Inside an optical encoder, a round circuit board sits above a turning glass disc. Your part holds the board at the right height and closes the space round the disc against dust.

Measured from the encoder body's top face: the disc is 38 mm across and its upper side is at 3.5 mm. The detector and its reticle hang 1.5 mm below the board, and must clear the disc by 0.3 mm. Board and body are both 54 mm across. Three M2.5 screws pass through the board into the body, at 23.2 mm radius and 120 degrees apart. Wires loop past outside, so stay within 64 mm. The space reaches about 105 °C. The part must insulate, and not feed a fire. 12,000 a year.

The height follows from the stack: 3.5 + 0.3 + 1.5 = 5.3 mm. It sets the reading gap, so the material must hold its size when warm. Glass-filled PBT does this, insulates, comes in a V0 grade and moulds in one shot.

The ring is 54 mm across, flush with body and board, with a wall of 1.6 mm at the foot and 1.4 at the top for draft. Three bosses, about 5.7 mm across, merge with the wall and carry the screws' clamping force straight from board to body. They reach in to a radius of 20.3 mm, 1.3 mm clear of the disc's edge.

The screw holes taper from 2.7 to 2.9 mm, so the moulding pins draw out and the M2.5 screws pass freely.

The part in CadQuery (millimetres):

```python
"""Dust ring."""

import cadquery as cq

ENCODER_D = 54
ENCODER_TOP_AT = 180
DISC_AT = 182.5
DISC_T = 1
READ_GAP = 0.3
RETICLE_T = 0.5
DETECTOR_H = 1
DUST_WALL = 1.6
DUST_BOSS = 5.6
BOARD_SCREW_R = 23.2
BOARD_SCREW_ANGLE = 0
RETICLE_AT = DISC_AT + DISC_T + READ_GAP
BOARD_AT = RETICLE_AT + RETICLE_T + DETECTOR_H
DUST_H = BOARD_AT - ENCODER_TOP_AT

BOARD_SCREWS = cq.Workplane("XY").polarArray(BOARD_SCREW_R, BOARD_SCREW_ANGLE, 360, 3)

boss = cq.Solid.makeCone(DUST_BOSS / 2 + 0.1, DUST_BOSS / 2, DUST_H)
bore = cq.Solid.makeCone(1.35, 1.45, DUST_H)

r = ENCODER_D / 2
ring = (
    cq.Workplane("XZ")
    .polyline([(r, 0), (r - 0.1, DUST_H), (r - DUST_WALL + 0.1, DUST_H), (r - DUST_WALL, 0)])
    .close()
    .revolve(360, (0, 0, 0), (0, 1, 0))
    .union(BOARD_SCREWS.eachpoint(lambda loc: boss.moved(loc), True))
    .cut(BOARD_SCREWS.eachpoint(lambda loc: bore.moved(loc), True))
)

result = ring
```
